The left wall of a restaurant robot's tray bay hides a steel upright and is wiped daily. From the robot's middle and the floor, its face lies at x −210, between a deck at z 283 and a ceiling at z 1,040. Ahead of y 39 it runs on past the ceiling to z 1,087, in front of a steel crossbar's leg that fills x −210 to −213 from y 41 back. The upright's web is at x −213. Tray bolts in 8.7 mm standoffs pass at y 50 and 82, z 370, 627 and 884; 4 mm dowels at y 48 and 84, z 347, 604 and 861. Outer cover screws pass at (y, z) (−42, 314), (−44, 497), (−37, 555), (−21, 685), (−3, 822), (20, 1005), and at y 104, z 308, 430, 523, 689, 921 and 1,005, into bosses that end at x −219. Those covers' front edge lies at y −85 at z 390, and leans back 7.2° above. Lamps, 74 × 9 and leaning back 7.2°, sit at (−48, 414) and (−5, 758). A rubber collar reaches x −206.5, y 32 to 100, z 293. Behind, a panel is taped to the wall; its inner face passes x −225 at y 152. Temperature varies by 20 K. 1,500 a year.

Lamps, sunk screws and a bevelled rear edge in one thin wall call for a moulding: black ABS, 3 mm thick.

The trays' steel standoffs pass through the liner, so the tray loads bypass the plastic. The holes for standoffs and dowels are round only at the middle tray. At the other two they are upright slots with 1.2 mm of travel each way. The standoffs stand 3 mm off the web, so a wall 3 mm thick there would have no play between web and tray brackets, and one moulded 0.1 mm over size would be pinched and couldn't slide. Its back therefore has a recess 0.3 mm deep over the upright, from y 35 to 97, which leaves 2.7 mm of wall. Shrinkage and 20 K move the ABS by about 0.33% against the steel, which is 0.85 mm over the 257 mm between trays. Deck and ceiling get gaps of 1.5 mm for the same reason.

The cover screws sit in 8.5 mm wells, 7 mm below the face, so dishes and cloths don't catch on them. The only other openings are those that lamps, standoffs and dowels fill or tray brackets cover, since an open hole would let wiping water through to the lamps' boards and leads. At the foot the wall steps 6.5 mm into the bay as a hood over the rubber collar, and spills run off outside it. From y 124 the wall turns outward to the rear panel and then lies along it. Below the arch under the ceiling it does so from y 152 to 160, which gives the panel's tape 8 mm; an edge at y 154 would leave it 2 mm, which is too narrow.

CAD program (build123d, mm):

```python
"""Liner left. It is drawn at +x, as the right one, and mirrored to -x in the last line."""

from functools import cache
from math import asin, atan2, cos, degrees, pi, radians, sqrt, tan
from build123d import *

WALL = 3
GAP = 0.3  # between neighbouring covers
FLOAT, END_GAP = 1.2, 1.5  # shrinkage and 20 K move a moulding 0.33% on steel: the travel each way in its slots, and the gap at its ends
WELL_D, WELL_WALL, WELL_HOLE = 8.5, 2, 4  # a sunk seat for a 3.5 screw's head
CLINCH_HOLE = 8.7  # for M6 self-clinching nuts and standoffs
WIDTH, LENGTH = 525, 558
PLAN_R, CORNER_R = 500, 170
DECK_TOP = 283
BAY = 210  # half the clear width between the liners
CEILING_Z = 1040
TOWER_INSET = 8
NOSE_Y, NOSE_Z, NOSE_LEAN = -86, 390, 7.2  # the front edge of the side frames leans back from here
FRAME_FACET = [(-3, -10), (0, BAY), (22, 246, 16), (43, 256.5)]  # (set back, x, radius)
PANE_EDGE = 121
PANE_LAP = 10
PANE_T = 2
PANE_PLAY = 0.4
PANE_FLAT = 2.2
LINER_BEND, LINER_EDGE, LINER_ARCH = 124, 152, 62
TAPE_W = 8  # the liner lies along the rear panel for this width, to take its tape
COVER_SEAT = BAY + 7  # x at which the cover screws bear
UPPER_FRONT_Z, UPPER_REAR_Z, LOWER_FRONT_Z, LOWER_REAR_Z = (555, 685, 822, 1005), (523, 689, 921, 1005), (314, 497), (308, 430)
FRONT_SCREW_BACK, REAR_SCREW_Y = 28, 104
LINER_HOLE_D = 5  # for the carriers' 4 mm dowels
BAY_LIGHT_Z, BAY_LIGHT_BACK, BAY_LIGHT_L, BAY_LIGHT_W = (414, 758), 35, 74, 9
TRAY_Z = (335, 592, 849)  # undersides
UPRIGHT_Y = 66
UPRIGHT_W = 60
UPRIGHT_BOLTS = 32
RECESS, RECESS_W = 0.3, UPRIGHT_W + 2  # depth and width of the recess over the upright, which lets the liner slide between it and the carriers
KERB_H = 8
APRON_T = 2
APRON_LAP = 3.5
HOOD_PLAY = 1  # the liner's foot steps out over the deck's kerb and the rubber collar on it, the apron
CARRIER_BOLT_UP = 35
CARRIER_DOWEL_UP, CARRIER_DOWELS = 12, 36
CROSSBAR_Y = (41, 112)


def runs(corners, inset=0, closed=True):
    """The lines and tangent arcs round corners (u, v, radius), moved inset to their left: (start, end, centre, degrees)."""
    points, turns = [Vector(c[0], c[1]) for c in corners], []
    for k, point in enumerate(points):
        come = (point - points[k - 1]).normalized() if closed or k else (points[1] - point).normalized()
        go = (points[(k + 1) % len(points)] - point).normalized() if closed or k < len(points) - 1 else come
        angle = atan2(come.cross(go).Z, come.dot(go))
        left, hand = Vector(-come.Y, come.X), 1 if angle > 0 else -1
        point += (left + Vector(-go.Y, go.X)) * (inset / (1 + come.dot(go)))
        radius = max(corners[k][2] - hand * inset, 0.4) if len(corners[k]) > 2 else 0
        reach = radius * tan(abs(angle) / 2)
        turns.append((point - come * reach, point + go * reach, point - come * reach + left * hand * radius, degrees(angle)))
    found = []
    for k, (start, end, centre, angle) in enumerate(turns):
        if (end - start).length > 1e-5:
            found.append((start, end, centre, angle))
        if (closed or k < len(turns) - 1) and ((after := turns[(k + 1) % len(turns)][0]) - end).length > 1e-5:
            found.append((end, after, None, 0))
    return found


def edge(run, place=lambda point: point):
    start, end, centre, angle = run
    if centre is None:
        return Edge.make_line(place(start), place(end))
    return Edge.make_three_point_arc(place(start), place(centre + (start - centre).rotate(Axis.Z, angle / 2)), place(end))


def outline(corners, inset=0):
    """The face inside corners (u, v, radius), which run counter-clockwise."""
    return Face(Wire([edge(run) for run in runs(corners, inset)]))


def prism(corners, plane, start, end, inset=0):
    """That face on a plane, drawn out along its normal from start to end."""
    return Solid.extrude(plane.offset(start) * outline(corners, inset), plane.z_dir * (end - start))


def body(corners, skin, wall=0, plane=Plane.XY):
    """A skin (inset, height, radius) swept round an outline and closed at both ends; with wall, the room inside it."""
    side = runs([(-1000, skin[0][1]), *((-s[0], *s[1:]) for s in skin), (-1000, skin[-1][1])], wall, closed=False)[1:-1]
    faces = [Pos(0, 0, end.Y) * outline(corners, -end.X) for end in (side[0][0], side[-1][1])]
    for start, end, centre, angle in runs(corners):
        way = (end - start).normalized().rotate(Axis.Z, -angle / 2)
        for run in side:
            line = edge(run, lambda p: start + Vector(way.Y, -way.X) * p.X + Vector(0, 0, p.Y))
            faces.append(Face.extrude(line, end - start) if centre is None else Face.revolve(line, abs(angle), Axis(centre, (0, 0, angle))))
    return plane * Solid(Shell(faces)).fix()


def rectangle(x0, y0, x1, y1, radius=None):
    return [(x, y, radius) if radius else (x, y) for x, y in ((x0, y0), (x1, y0), (x1, y1), (x0, y1))]


def slot(length, width):
    return rectangle(-length / 2, -width / 2, length / 2, width / 2, width / 2)


def peg(at, way, diameter, length, draft=0):
    """A round peg that starts at a point with this diameter and widens by draft degrees a side."""
    plane = Plane(at, z_dir=way)
    if not draft:
        return Solid.make_cylinder(diameter / 2, length, plane)
    return Solid.make_cone(diameter / 2, diameter / 2 + length * tan(radians(draft)), length, plane)


UP = (0, 0, 1)
RIGHT = (1, 0, 0)
LEFT = (-1, 0, 0)
SIDE = Plane.YZ  # (y, z), drawn out along +x


def three_arc_plan():
    """Corner points of the base's plan, and the centre of its corner arc."""
    side, end, reach = Vector(WIDTH / 2 - PLAN_R, 0), Vector(0, LENGTH / 2 - PLAN_R), PLAN_R - CORNER_R
    chord = end - side
    centre = (side + end) / 2 + Vector(-chord.Y, chord.X).normalized() * sqrt(reach**2 - chord.length**2 / 4)
    a, b = asin(centre.Y / reach), asin(centre.X / reach)
    tip = centre + Vector(CORNER_R / cos((pi / 2 - a - b) / 2), 0).rotate(Axis.Z, degrees(pi / 2 + a - b) / 2)
    half = [(side.X + PLAN_R / cos(a), 0, PLAN_R), (tip.X, tip.Y, CORNER_R), (0, end.Y + PLAN_R / cos(b), PLAN_R), (-tip.X, tip.Y, CORNER_R)]
    return half + [(-x, -y, r) for x, y, r in half], centre


PLAN, CORNER = three_arc_plan()


def nose_y(z):
    return NOSE_Y + max(z - NOSE_Z, 0) * tan(radians(NOSE_LEAN))


FRAME = [(10, DECK_TOP - 75, 46), (350, DECK_TOP - 75, 46), (350, 1200, 46), (137, 1142, 500), (nose_y(1074), 1074, 110),
         (NOSE_Y, NOSE_Z, 250), (NOSE_Y + 4, 312, 60)]  # side view of a side frame
UPPER_SCREWS = [(nose_y(z) + FRONT_SCREW_BACK, z) for z in UPPER_FRONT_Z] + [(REAR_SCREW_Y, z) for z in UPPER_REAR_Z]
LOWER_SCREWS = [(nose_y(z) + FRONT_SCREW_BACK + 16 * (z < NOSE_Z), z) for z in LOWER_FRONT_Z] + [(REAR_SCREW_Y, z) for z in LOWER_REAR_Z]
BAY_LIGHTS = [Plane((BAY, nose_y(z) + BAY_LIGHT_BACK, z), x_dir=Vector(UP).rotate(Axis.X, -NOSE_LEAN), z_dir=RIGHT) for z in BAY_LIGHT_Z]


@cache
def frame_body(wall):
    """The side frame's outline, with the facet that turns its edge outward."""
    return body(FRAME, FRAME_FACET, wall, SIDE)


def well(seat, way, length, grow=0, diameter=WELL_D):
    """The room for a screw's head and its driver, from the seat outward; grown by a wall, the cup round it."""
    return peg(Vector(seat) - Vector(way) * grow, way, diameter + 2 * grow, length + grow, 1)


def hood(wall=0):
    """The room for kerb and apron in the liner's foot; grown by a wall, the hood over them."""
    reach = APRON_LAP + HOOD_PLAY + wall
    side_view = rectangle(UPRIGHT_Y - UPRIGHT_W / 2 - reach, DECK_TOP - 20, UPRIGHT_Y + UPRIGHT_W / 2 + reach, DECK_TOP + KERB_H + APRON_T + END_GAP + wall, 1 + wall)
    return body(side_view, [(0, BAY - reach), (-1, BAY + WALL)], 0, SIDE)


PANE_INSET = TOWER_INSET + WALL + PANE_PLAY


def pane_line():
    """The middle of the rear panel in plan: the tower's arcs, with a short flat between each two."""
    inset, corners = PANE_INSET + PANE_T / 2, []  # the flats are the bending form's
    arcs = [run for run in runs(PLAN, inset) if run[2] is not None][:5]
    for k, (start, end, centre, angle) in enumerate(arcs):
        radius = (start - centre).length
        if k in (0, 4):  # only the ends of the side arcs belong to it
            tip = Vector(centre.X + (1, -1)[k > 0] * sqrt(radius**2 - (PANE_EDGE - PANE_LAP) ** 2), PANE_EDGE - PANE_LAP)
            start, end = (tip, end) if k == 0 else (start, tip)
            angle = (start - centre).get_angle(end - centre)
        apex = centre + (start - centre).rotate(Axis.Z, angle / 2) / cos(radians(angle / 2))
        corners += [(start.X, start.Y)] * (k == 0) + [(apex.X, apex.Y, radius - PANE_FLAT / 2 / tan(radians(angle / 2)))] + [(end.X, end.Y)] * (k == 4)
    return corners


def liner_body(wall):
    """All that lies on the bay's side of a liner's face: flat, then bevelled out to the rear panel and along it."""
    flange, pane = PANE_INSET + PANE_T + WALL, pane_line()
    edge_x = CORNER.X + sqrt((CORNER_R - flange) ** 2 - (LINER_EDGE - CORNER.Y) ** 2)
    slope = (edge_x - BAY) / (LINER_EDGE - LINER_BEND)
    flat = [(100, -200), (BAY, -200), (BAY, LINER_BEND, 20), (BAY + 130 * slope, LINER_BEND + 130), (100, 300)]
    return prism(flat, Plane.XY, 200, 1200, -wall) & prism([*pane, (pane[-1][0], -200), (pane[0][0], -200)], Plane.XY, 200, 1200, PANE_T / 2 + WALL - wall)


def liner_wells(grow=0):
    return [well((COVER_SEAT, y, z), LEFT, 6 if grow else 20, grow) for y, z in UPPER_SCREWS + LOWER_SCREWS]


def carrier_bolts():
    return [(UPRIGHT_Y + end * UPRIGHT_BOLTS / 2, z + CARRIER_BOLT_UP) for z in TRAY_Z for end in (-1, 1)]


def carrier_dowels():
    return [(UPRIGHT_Y + end * CARRIER_DOWELS / 2, z + CARRIER_DOWEL_UP) for z in TRAY_Z for end in (-1, 1)]


def liner_outline():
    edge_y, top, horn = LINER_EDGE + TAPE_W, CEILING_Z - END_GAP, CROSSBAR_Y[0] - 2
    return [(-120, DECK_TOP + END_GAP), (LINER_EDGE - 20, DECK_TOP + END_GAP), (edge_y, NOSE_Z), (edge_y, top - 4, LINER_ARCH), (edge_y + LINER_ARCH + 1, top - 4),
            (edge_y + LINER_ARCH + 1, top), (horn, top), (horn, 1120), (-120, 1120)]


@cache
def plain_liner():
    with BuildPart() as liner:
        add(liner_body(WALL))
        add(liner_body(0), mode=Mode.SUBTRACT)
        add(hood(WELL_WALL))
        add(hood(), mode=Mode.SUBTRACT)
        add(prism(liner_outline(), SIDE, 150, 260), mode=Mode.INTERSECT)
        add(frame_body(WALL + GAP), mode=Mode.INTERSECT)
        add(liner_wells(WELL_WALL))
        add(liner_wells(), mode=Mode.SUBTRACT)
        with BuildSketch(SIDE.offset(BAY - 1)):
            with Locations(UPPER_SCREWS + LOWER_SCREWS):
                Circle(WELL_HOLE / 2)
            for points, width in ((carrier_bolts(), CLINCH_HOLE + 2 * GAP), (carrier_dowels(), LINER_HOLE_D)):  # steel standoffs take the carriers' bolts through it
                with Locations(points[2:4]):  # those of the middle tray place it
                    Circle(width / 2)
                with Locations(points[:2] + points[4:]):  # and it slides on the others
                    SlotOverall(width + 2 * FLOAT, width, rotation=90)
        extrude(amount=12, mode=Mode.SUBTRACT)
        add(prism(rectangle(UPRIGHT_Y - RECESS_W / 2, 200, UPRIGHT_Y + RECESS_W / 2, 1200), SIDE, BAY + WALL - RECESS, BAY + WALL + 1), mode=Mode.SUBTRACT)
        add([prism(slot(BAY_LIGHT_L, BAY_LIGHT_W), place, -1, 5) for place in BAY_LIGHTS], mode=Mode.SUBTRACT)
    return liner.part


result = mirror(plain_liner(), SIDE)
```
